When the ejector plate of a mould returns, it must come to rest on a few small, level faces, so that dirt on the bottom plate cannot hold it up. Ten buttons provide them.

- Holds the ejector plate 5 mm above the bottom plate.
- Sits in an 8 mm bore that runs through the 25 mm bottom plate. The bore's far side lies against the press and must stay clear.
- Takes up to 7 kN, when melt pressure pushes back on the ejector pins.
- The nearest screw recess in the ejector plate's face begins 10.2 mm from the button's axis.
- Must not work loose under a knock every half minute, at up to 90 °C.
- Volume: 200 a year.

A headed stud does this with one turned piece and no screw. The head is 20 mm across, just inside the 10.2 mm radius that is free, and 5 mm high. Its contact face is 19 mm across after the edge break: 7,000 N / 284 mm² = 25 MPa, which plain C45 takes without hardening.

The shank is 8.03 mm in an 8 mm bore, so it presses in. It is 12 mm long and ends 13 mm short of the plate's outer face. A taper over the last 1.5 mm starts it straight. A drill can cut the bore wider than 8.03 mm, and a plain shank would then be loose. So 5 mm of the shank has a straight knurl, raised to 8.2 mm across: even in an 8.1 mm bore, its ridges bite 0.05 mm deep. The 3.5 mm of plain shank ahead of the knurl guides it in.

A small round groove under the head removes the corner radius that turning leaves. It begins right at the head: if it began 0.13 mm away, a trace of the radius would stay and could catch on a sharp bore edge. The knurl can also raise a burr at the bore's mouth as it goes in. The bottom plate's designer is therefore asked for a 0.5 mm chamfer there, so that the head seats flat on the plate. The contact faces can then be ground to one height.

The part in CadQuery (millimetres):

```python
"""Rest button, drawn upside down: the ejector plate meets it at z = 0, and the shank points up."""

import math

import cadquery as cq

GRIP = 0.03
NECK_DEPTH, NECK_R = 0.5, 1  # relief at seating shoulders
BUTTON_H = 5
BUTTON_D = 20
BUTTON_SHANK = 8
BUTTON_L = 12
KNURL_D, KNURL_START, KNURL_L, KNURL_RIDGES = 8.2, 2, 5, 43  # straight; it starts 2 from the head
BUTTON_PROFILE = [(BUTTON_D - 1, 0), (BUTTON_D, 0.5), (BUTTON_D, BUTTON_H), (BUTTON_SHANK + GRIP, BUTTON_H),
                  (BUTTON_SHANK + GRIP, BUTTON_H + BUTTON_L - 1.5), (BUTTON_SHANK - 1, BUTTON_H + BUTTON_L)]
profile = [(d / 2, z) for d, z in BUTTON_PROFILE]

shank_r, shoulder_z = profile[3]
half_chord = math.sqrt(NECK_R**2 - (NECK_R - NECK_DEPTH)**2)
neck_z = shoulder_z + half_chord  # so that the groove begins right at the head

# The knurl is a star whose points stand out of the shank
star = [((shank_r - 0.2, KNURL_D / 2)[n % 2], math.pi * n / KNURL_RIDGES) for n in range(2 * KNURL_RIDGES)]
knurl = (
    cq.Workplane("XY", origin=(0, 0, shoulder_z + KNURL_START))
    .polyline([(r * math.cos(a), r * math.sin(a)) for r, a in star])
    .close()
    .extrude(KNURL_L)
)

result = (
    cq.Workplane("XZ")
    .moveTo(0, profile[0][1])
    .polyline(profile[:4], includeCurrent=True)
    .threePointArc((shank_r - NECK_DEPTH, neck_z), (shank_r, neck_z + half_chord))
    .polyline(profile[4:], includeCurrent=True)
    .lineTo(0, profile[-1][1])
    .close()
    .revolve(360, (0, 0, 0), (0, 1, 0))
    .union(knurl)
)
```
